- The fixed half of a finger's base joint in a translucent robotic hand; the finger plugs into the palm by it.
- Datum: the joint's pivot along x, z toward the fingertip, −y the gripping side.
- Finger link: a tongue 8.0 wide over its thrust faces, on a pin with a 4 mm barrel, 15 long, and 9 mm heads. It swings 90° forward from straight, where its heel must land 7.7 below the pivot, behind the pin.
- Palm: seat 10 below the pivot. The mortise is 14.3 wide, y −4.55 to 5.4, 8.5 deep, with an M2.5 screw from the back 14.4 below the pivot.
- The closing tendon passes on the gripping side, 6 mm or more from the pivot.
- Two 0.6 mm cords are anchored here and leave on a 5 mm radius round the pivot, at x ±5.6, one to each side of the pin. Up to 70 N each.
- Worst load: 20 N sideways, 67 mm beyond the pivot.
- Needed: 100 a year.

A sideways knock of 20 × 67 = 1340 N mm tries to spread the fork, so the lugs get all the width there is. The block is 16 mm wide and the slot 8.4, which leaves 0.2 mm of play a side and lugs 3.8 mm thick. The slot's root is rounded to 0.8 mm. I print the block in clear resin on its back, so that this bending runs along the layers.

The slot's floor, 7.7 mm below the pivot, doubles as the stop at straight.

Below the seat a tenon 14 by 9.8 mm fills the mortise. Its nut slides in from the side and is bonded; once the tenon is home, the mortise closes the slot.

Each lug has a groove 0.8 mm wide with its floor at 4.7 mm radius, which carries the cord's centre at 5. The cords run down through 1.3 mm holes to knots in pockets in the tenon, hidden in use. A slot 1.8 mm wide in front lets the tendon pass.

The part in build123d (millimetres):

```python
"""Knuckle block."""

from build123d import *

LINK_W = 16
LINK_D = 14.8
LINK_R = 3.5
LUG_R, SWING_R = 7, 7.7
KNUCKLE_TONGUE = 7.6
FORK_HOLE = 4.2
THRUST_H = 0.2
SIDE_PLAY = 0.2
ROOT_R = 0.8
FORK_LEAD = 0.4
POST_L = 15
POST_HEAD = 9
CORD_D, CORD_R, CORD_GROOVE, CORD_HOLE, CORD_BEND = 0.6, 5, 0.8, 1.3, 2
LUG_GROOVE_X = 5.6
LUG_GROOVE_Z = {-1: -1, 1: -5.6}
CORD_MOUTHS, KNOT_AT, KNOT_ROOM = {-1: (CORD_R, 0), 1: (1.3, -5.2)}, (3, -15.5), 2.4  # by side: -1 opens the knuckle, 1 holds the tip back
KNUCKLE_FORK = KNUCKLE_TONGUE + 2 * (THRUST_H + SIDE_PLAY)
GROOVE_W = 1.8
PULLEY_R = 5.7
SEAT_Z, TENON_Z, TENON_W, TENON_Y, BLOCK_SCREW_Z, BLOCK_NUT = -10, -18.2, 14, (-4.4, 5.4), -14.4, 5.5  # knuckle block's tenon
NUTS = {2.5: (5, 2), 3: (5.5, 2.4)}  # ISO 4032
LEAD_IN = 0.3
BASE = (Align.CENTER, Align.CENTER, Align.MIN)
CUT = Mode.SUBTRACT
BACK = (0, 1, 0)
RIGHT = (1, 0, 0)


def along(point, way, across=None):
    """A place whose z axis points that way."""
    return Plane(point, x_dir=across, z_dir=way).location


def on_x(x):
    return along((x, 0, 0), (1, 0, 0))


def spot(place, *point):
    return (place * Pos(*point)).position


def heading(place, *way):
    return spot(place, *way) - place.position


BLOCK_SEAT = along((0, TENON_Y[1], BLOCK_SCREW_Z), BACK, RIGHT)


def slab(x, y, z, at=Pos(), mode=Mode.ADD):
    with Locations(at * Pos(sum(x) / 2, sum(y) / 2, sum(z) / 2)):
        Box(abs(x[1] - x[0]), abs(y[1] - y[0]), abs(z[1] - z[0]), mode=mode)


def both(size):
    return (-size / 2, size / 2)


def rod(at, d, start, end, mode=Mode.ADD):
    with Locations(at * Pos(0, 0, min(start, end))):
        Cylinder(d / 2, abs(end - start), align=BASE, mode=mode)


def mouth(at, d, lead=LEAD_IN):
    """The lead-in of a hole that runs toward -z."""
    with Locations(at * Pos(0, 0, -lead)):
        Cone(d / 2, d / 2 + lead + 0.1, lead + 0.1, align=BASE, mode=CUT)


def nut_pocket(seat, thread, depth, length, aside=0):
    """For a nut that bears so deep under the seat; it goes in from beyond, or from aside."""
    flats = NUTS[thread][0] + 0.2
    with BuildSketch(Plane(seat).offset(-depth), mode=Mode.PRIVATE) as pocket:
        RegularPolygon(flats / 2, 6, major_radius=False)
        if aside:
            Rectangle(aside, flats, align=(Align.MAX, Align.CENTER))
    extrude(pocket.sketch, amount=-length, mode=CUT)
    rod(seat, thread + 0.4, -depth - length - 1.5, 0.1, CUT)
    mouth(seat, thread + 0.4)


def nut_slot(seat, thread, depth, aside):
    """The nut slides in from aside until it stops on the screw's axis, and is bonded there; the wall beyond takes the push of the screw."""
    nut_pocket(seat, thread, depth, NUTS[thread][1] + 0.3, aside)


def fork(at, width):
    """Two lugs round a pivot, on a link that comes from -z."""
    with BuildSketch(Plane(at * Plane.YZ.location)) as waste:
        Rectangle(30, 15, align=(Align.CENTER, Align.MIN))
        Polygon((-15, 0), (-15, -SWING_R), (-LINK_D / 2 - 0.2, -SWING_R), (-LUG_R, 0), (LUG_R, 0), (LINK_D / 2 + 0.2, -SWING_R), (15, -SWING_R), (15, 0), (15, 1), (-15, 1), align=None)
        Circle(LUG_R, mode=CUT)
    extrude(waste.sketch, amount=LINK_W, both=True, mode=CUT)
    with BuildSketch(Plane(at * Pos(0, 0, -SWING_R) * Plane.XZ.location)) as slot:
        RectangleRounded(width, 30, ROOT_R, align=(Align.CENTER, Align.MIN))
    extrude(slot.sketch, amount=15, both=True, mode=CUT)
    with BuildSketch(Plane(at)) as lead_in:
        foot, rim = width / 2 - 0.1, width / 2 + FORK_LEAD + 0.1
        Polygon((-foot, LUG_R - FORK_LEAD - 0.1), (foot, LUG_R - FORK_LEAD - 0.1), (rim, LUG_R + 0.1), (-rim, LUG_R + 0.1), align=None)
    revolve(lead_in.sketch, axis=Axis(at.position, heading(at, 1, 0, 0)), revolution_arc=180, mode=CUT)
    rod(at * on_x(0), FORK_HOLE, -LINK_W, LINK_W, CUT)
    for side in (-1, 1):
        face = at * along((side * POST_L / 2, 0, 0), (side, 0, 0))
        rod(face, POST_HEAD + 0.3, 0, 3, CUT)
        mouth(face, FORK_HOLE)


def cord_hole(a, b):
    rod(along(a, b - a), CORD_HOLE, 0, (b - a).length, CUT)


with BuildPart() as block:
    with BuildSketch(Plane.XY.offset(SEAT_Z)):
        RectangleRounded(LINK_W, LINK_D - 1.6, LINK_R - 1)
        with Locations((0, 0.8)):
            RectangleRounded(LINK_W, LINK_D - 1.6, LINK_R - 1)
    extrude(amount=LUG_R + 1 - SEAT_Z)
    slab(both(TENON_W), TENON_Y, (TENON_Z, SEAT_Z))
    chamfer(block.faces().sort_by(Axis.Z)[0].edges(), 0.5)
    fork(Pos(), KNUCKLE_FORK)
    slab(both(GROOVE_W), (-LINK_D, -PULLEY_R), (SEAT_Z - 1, 0), mode=CUT)  # the tendon passes clear
    for side in (-1, 1):  # each cord is knotted in the tenon's foot and comes up into the groove of its lug
        x = side * LUG_GROOVE_X
        knot, top = Vector(x, *KNOT_AT), Vector(x, *CORD_MOUTHS[side])
        down = (knot - top).normalized()
        with BuildSketch(Plane.YZ.offset(x)) as groove:
            if side > 0:  # round the front and under the pin, over a round edge
                low, edge = top + down * 2 * CORD_BEND, top.Y - CORD_HOLE / 2 + 0.15
                Polygon((top.Y + 0.3, 0), (-CORD_BEND, LINK_D), (-LINK_D, LINK_D), (-LINK_D, LUG_GROOVE_Z[side]), (edge, LUG_GROOVE_Z[side]), (low.Y - 0.4, low.Z),
                        (low.Y + 0.3, low.Z), (top.Y + 0.3, top.Z), align=None)
                fillet(groove.vertices().sort_by_distance((edge, LUG_GROOVE_Z[side], 0))[0], CORD_BEND)
            else:  # over the top
                with Locations((0, LUG_GROOVE_Z[side])):
                    Rectangle(2 * LINK_D, LINK_D, align=(Align.CENTER, Align.MIN))
            Circle(CORD_R - CORD_D / 2, mode=CUT)
        extrude(amount=CORD_GROOVE / 2, both=True, mode=CUT)
        cord_hole(knot + down, top - down * 0.3)
        slab((-side * KNOT_ROOM / 2, side * KNOT_ROOM), both(KNOT_ROOM), (TENON_Z - KNOT_AT[1] - 1, 0), Pos(knot), CUT)
    nut_slot(BLOCK_SEAT, 2.5, BLOCK_NUT, TENON_W / 2 + 1)

result = block.part
```
